An unmanned helicopter of 31 kg lands on two parallel runners, and this part is one of them; 400 are needed a year. Two 15 mm steel tube legs, leaning 14° sideways, are welded to its top, 44 and 350 mm from its rear end. It slides on grass, soil and stones, must not dig in at the front when the machine lands moving forward, and may have to carry the whole weight on one stone midway between the legs. A rubber plug closes the front end. The welded landing gear is heat-treated as a whole.

A runner that may rest on one stone is a beam across 306 mm. With all 300 N at the middle, a 15 × 0.8 mm tube sees 300 × 306 / 4 / 120 mm³ = 191 MPa, taken as simply supported. That is modest for 42CrMo4, hardened and tempered after welding, so the thin wall saves mass safely.

The tube has the same outside diameter as the legs, which suits a coped and welded joint. It is bent while annealed.

The straight run is 394 mm, leaving 44 mm beyond each leg; the front bend therefore stays clear of the weld. A 32° bend of 45 mm radius and a 30 mm toe lift the front end by about 23 mm, so that it rides over soil. One bend in one plane means the same piece serves left and right.

CAD program (build123d, mm):

```python
"""Skid. x runs forward from the rear end and y is up; the origin is on the tube's axis."""

from build123d import *

LEG_D = 15
SKID_WALL = 0.8
SKID_RUN = 394
TOE_R = 45
TOE_BEND = 32
TOE = 30
CUT = Mode.SUBTRACT


def dog_leg(first, radius, angle, second):
    """A run along x, a bend toward y, and a second run."""
    with BuildLine() as path:
        Line((0, 0), (first, 0))
        bend = JernArc((first, 0), (1, 0), radius, angle)
        PolarLine(bend @ 1, second, angle)
    return path.wire()


path = dog_leg(SKID_RUN, TOE_R, TOE_BEND, TOE)
d = LEG_D
wall = SKID_WALL

with BuildPart() as tube:
    with BuildSketch(Plane(path @ 0, z_dir=path % 0)):
        Circle(d / 2)
        Circle(d / 2 - wall, mode=CUT)
    sweep(path=path)

result = tube.part
```
